- Presses a ball bearing against filament, so that a toothed wheel can drive it into a printer's hot end. A thumb opens it for loading.
- Datum: the pivot axis, x forward and y up; depth is measured from the filament's plane.
- Pivot: a fixed bush of 4.95.
- Bearing: 10 x 4, on an M3 screw, at (4.9, -15.5) with no filament in, centred on the filament's plane with a 0.5 washer behind it.
- The 1.75 filament runs straight down at x = 9.1 and crosses the lever.
- Toothed wheel: 11.2 across, at (15.5, -15.5).
- Spring: 7 across, upright at x = 26.1, 1.4 toward the motor. It pushes up with 24 N. A 4 mm pin inside it ends at y = -7.
- The motor's face and a heat sink stand 9 to either side of the filament's plane.
- The bearing must open by at least 2.
- 1,000 a year.

The spring acts 26.1 from the pivot and the bearing 15.5 below it, so 24 N becomes 24 x 26.1/15.5 = 40 N on the filament. I mill the lever from 6061-T6 as an L, 10 thick: an arm reaching 40 forward for the thumb, and a short leg down to the bearing.

The leg is cut back to 3.9. With the washer that puts the bearing's middle 6.4 from the lever's motor-side face, exactly in the filament's plane. Its hole is tapped M3.

The filament passes through a 3.5 hole with a 5.5 mouth, which guides the loose end in. Under the arm a seat of 7.2, 2.5 deep, holds the spring. That depth also sets the opening: the lever turns 9.2 degrees before the seat meets the pin, and the bearing has then moved 2.5. The pivot bore is 5, for 0.05 of play.

The model, in CadQuery:

```python
"""Feed lever."""

import cadquery as cq

MOTOR_HOLES = 31
SHELF_Z = 28.5
FEED_MODULE = 0.4
FEED_TEETH = 26
FEED_R = FEED_MODULE * (FEED_TEETH + 2) / 2
FEED_X, FEED_Z = FEED_R + 0.8, 50  # the filament of 1.75 runs between feed wheel and pinch bearing
COOL_H = 10
SPRING_AT = (17, 1.4)
SPRING_SEAT = 1.5
LEVER_SEAT = 2.5
LEVER_T, LEVER_BACK, LEVER_HALF, LEVER_L, LEVER_STEP, PIVOT_D, PINCH_D = 10, 6.4, 5, 40, 2.5, 5, 10
PIVOT = cq.Vector(FEED_X - MOTOR_HOLES / 2, LEVER_BACK, FEED_Z + MOTOR_HOLES / 2)
LEVER_LEG = -8.5
LEVER_WAY = 3.5
LEVER_MOUTH = 5.5
PINCH_X = FEED_X - FEED_R - PINCH_D / 2
FEED_SPRING = (7, 0.9, PIVOT.z - LEVER_HALF + LEVER_SEAT - SHELF_Z - COOL_H + SPRING_SEAT)


def outline(*corners, height):
    """A plate through corners (x, y, radius)."""
    plate = cq.Workplane("XY").polyline([c[:2] for c in corners]).close().extrude(height)
    for x, y, r in corners:
        plate = plate.edges(cq.selectors.NearestToPointSelector((x, y, height / 2))).fillet(r)
    return plate


LEVER_PINCH = (PINCH_X - PIVOT.x, -MOTOR_HOLES / 2)


def lever_outline():
    x, y = LEVER_PINCH
    return outline(
        (-LEVER_HALF, LEVER_HALF, 4.9),
        (-LEVER_HALF, -6, 6),
        (x - 5, y - 3.5, 3),
        (x + 3.5, y - 3.5, 3),
        (x + 3.5, -LEVER_HALF, 3.5),
        (LEVER_L, -LEVER_HALF, 1.5),
        (LEVER_L, -1, 1.5),
        (LEVER_L - 8, LEVER_HALF, 6),
        height=LEVER_T,
    )


def make_feed_lever():
    """From its pivot on the side toward the motor. The spring lifts its arm, which presses the pinch bearing on the leg against the filament."""
    # the leg is cut back for the bearing
    leg_cut = cq.Workplane("XY", origin=(0, LEVER_LEG - LEVER_L / 2, LEVER_BACK - LEVER_STEP)).box(
        LEVER_L, LEVER_L, LEVER_T, centered=(True, True, False)
    )
    top = cq.Workplane("XY", origin=(0, 0, LEVER_T))
    way = cq.Workplane("ZX", origin=(-PIVOT.x, LEVER_HALF, LEVER_BACK))
    seat = cq.Workplane("XZ", origin=(SPRING_AT[0] - PIVOT.x, -LEVER_HALF, LEVER_BACK - SPRING_AT[1]))
    return (
        lever_outline()
        .cut(leg_cut)
        .copyWorkplane(top)
        .pushPoints([(0, 0)])
        .hole(PIVOT_D, LEVER_T)
        .pushPoints([LEVER_PINCH])
        .hole(3, LEVER_T)
        # the filament's way
        .copyWorkplane(way)
        .pushPoints([(0, 0)])
        .cskHole(LEVER_WAY, LEVER_MOUTH, 90, LEVER_HALF - LEVER_LEG)
        .copyWorkplane(seat)
        .pushPoints([(0, 0)])
        .hole(FEED_SPRING[0] + 0.2, LEVER_SEAT)
    )


result = make_feed_lever()
```
